Design the rear end of the air cylinder that swings a taphole drill's boom. The tube is 248 mm inside and 273 mm outside, and works at 6 bar. From the cylinder's axis, four M16 tie rods arrive at ±115 mm both ways, and the wall behind has 17.5 mm holes at ±70 mm both ways. The piston ends its stroke here: a spigot 74 mm across and 28 mm long leads it, and the boom must be slowed before it lands. A bought cushion seal, 88 mm outside and 8 mm thick, fits round the spigot. A G3/8 elbow enters from above, 28 mm off the axis. The part must pass through a window 288 mm high, and one is needed for each of ten machines a year.

The cap seals the tube, anchors the cylinder and brakes the piston. I cut a 279 mm square from 50.8 mm S355 plate by flame and mill the rest. The square leaves 4.5 mm above and below in the window.

The tube stands metal to metal on the floor of a 4 mm groove. An O-ring lies 2.7 mm deeper, so tightening the rods cannot crush it. Air on the 265 mm sealed circle pushes with 33 kN, or 8.3 kN a rod, into M16 threads through the full thickness.

The spigot enters an 80 mm pocket, 26.5 mm deep, and lands on its floor with 1.5 mm left between the main faces, so air can reach the whole piston for the return. Once the seal closes round the spigot, air leaves only through a 2.5 mm bleed into the port, and that slows the boom.

Blind M16 threads at ±70 mm take the mounting screws without opening the air space. One more, in the edge, takes a lifting eye, as the cap weighs about 30 kg.

The part in build123d (millimetres):

```python
"""Ram rear cap, drawn from the face that meets the wall, at z = 0; -y is up in the machine."""

from functools import cache
from build123d import *

T51 = 50.8
PITCH = {6: 1, 8: 1.25, 10: 1.5, 12: 1.75, 16: 2, 20: 2.5, 24: 3}
CORE = {6: 5, 8: 6.8, 10: 8.5, 12: 10.2, 16: 14, 20: 17.5, 24: 21}
CLEAR = {6: 6.6, 8: 9, 10: 11, 12: 13.5, 16: 17.5, 20: 22, 24: 25}
G38 = 16.66
G38_CORE = 15.5
RAM_BORE = 248
RAM_TUBE_D = 273.05
RAM_CAP_W = 279
POCKET_D, POCKET_L, CUSHION_D, CUSHION_L, BLEED_D, BLEED_R = 80, 26.5, 88, 8, 2.5, 90
GROOVE_DEPTH = 4
TUBE_SEAL = (258, 3.5)
TUBE_SEAL_W = 5.6
TUBE_SEAL_DEPTH = 2.7
GLAND_D = 62
RAM_PORT_Z = T51 - 18
REAR_PORT_X = -28
TIE_RODS = [(x, y) for x in (-115, 115) for y in (-115, 115)]
RAM_BOLTS = [(x, y) for x in (-70, 70) for y in (-70, 70)]
SADDLE_BOLT_Y = (-70, 70)
X, Y, Z = Vector(1, 0, 0), Vector(0, 1, 0), Vector(0, 0, 1)


def on(origin, x, z):
    return Plane(origin, x_dir=x, z_dir=z).location


def along(origin, z):
    return Plane(origin, z_dir=z).location


def outline(*corners):
    """A sketch through corners (x, y), or (x, y, radius)."""
    face = Face(Wire.make_polygon([c[:2] for c in corners]))
    face = face if face.normal_at().Z > 0 else Face(Wire.make_polygon([c[:2] for c in corners[::-1]]))
    for radius in {c[2] for c in corners if len(c) > 2}:
        spots = [Vector(c[:2]) for c in corners if c[2:] == (radius,)]
        face = face.fillet_2d(radius, [v for v in face.vertices() if any((Vector(v) - s).length < 1e-5 for s in spots)])
    return face


def oblong(x0, x1, y0, y1, *radius):
    return outline((x0, y0, *radius), (x1, y0, *radius), (x1, y1, *radius), (x0, y1, *radius))


def bore(d, depth):
    """A hole sunk along -z."""
    Cylinder(d / 2, depth, align=(Align.CENTER, Align.CENTER, Align.MAX), mode=Mode.SUBTRACT)


def tapped(d, depth):
    """A blind thread, with its core hole three pitches deeper."""
    bore(d, depth)
    bore(CORE[d], depth + 3 * PITCH[d])


def holes(d, spots):
    with Locations(*spots):
        Hole(d / 2)


CAP_PORTS = [on((-RAM_CAP_W / 2, 0, RAM_PORT_Z), Y, -X), on((REAR_PORT_X, -RAM_CAP_W / 2, RAM_PORT_Z), Z, -Y)]
CAP_GROOVE = RAM_BORE - 1.2, RAM_TUBE_D + 0.4
SEAL_GROOVE = [TUBE_SEAL[0] + 2 * TUBE_SEAL[1] - 2 * w for w in (TUBE_SEAL_W, 0)]  # the ring lies against the outer wall, where the air presses it


def ram_cap_plan():
    return oblong(-RAM_CAP_W / 2, RAM_CAP_W / 2, -RAM_CAP_W / 2, RAM_CAP_W / 2, 12)


def ram_cap(front):
    port = CAP_PORTS[0 if front else 1]
    bleed = (port * Pos(0, 0, BLEED_R - RAM_CAP_W / 2)).position
    with BuildPart() as p:  # the tube stands on the floor of the groove, metal to metal, with an O-ring under its end
        extrude(ram_cap_plan(), T51)
        for (inner, outer), depth in ((CAP_GROOVE, GROOVE_DEPTH), (SEAL_GROOVE, GROOVE_DEPTH + TUBE_SEAL_DEPTH)):
            with BuildSketch(Plane.XY.offset(T51)):
                Circle(outer / 2)
                Circle(inner / 2, mode=Mode.SUBTRACT)
            extrude(amount=-depth, mode=Mode.SUBTRACT)
        with Locations((0, 0, T51)):
            bore(POCKET_D, POCKET_L)
            bore(CUSHION_D, CUSHION_L)
        with Locations(port):
            bore(G38, 12)
            bore(G38_CORE, RAM_CAP_W / 2)
        with Locations((bleed.X, bleed.Y, T51)):  # once the spigot shuts the pocket, the air leaves only through this bleed, and brakes the boom
            bore(BLEED_D, T51 - RAM_PORT_Z)
        with Locations(along((0, RAM_CAP_W / 2 * (1 if front else -1), 22), Y if front else -Y)):  # for a lifting eye
            tapped(16, 28)
        holes(CLEAR[16] if front else 16, TIE_RODS)
        if front:
            Hole(GLAND_D / 2)
            with Locations(*[along((y, -RAM_CAP_W / 2, T51 / 2), -Y) for y in SADDLE_BOLT_Y]):
                tapped(16, 30)
        else:
            with Locations(*[along((x, y, 0), -Z) for x, y in RAM_BOLTS]):
                tapped(16, 26)
    return p.part


@cache
def make_ram_rear_cap():
    return ram_cap(False)


result = make_ram_rear_cap()
```
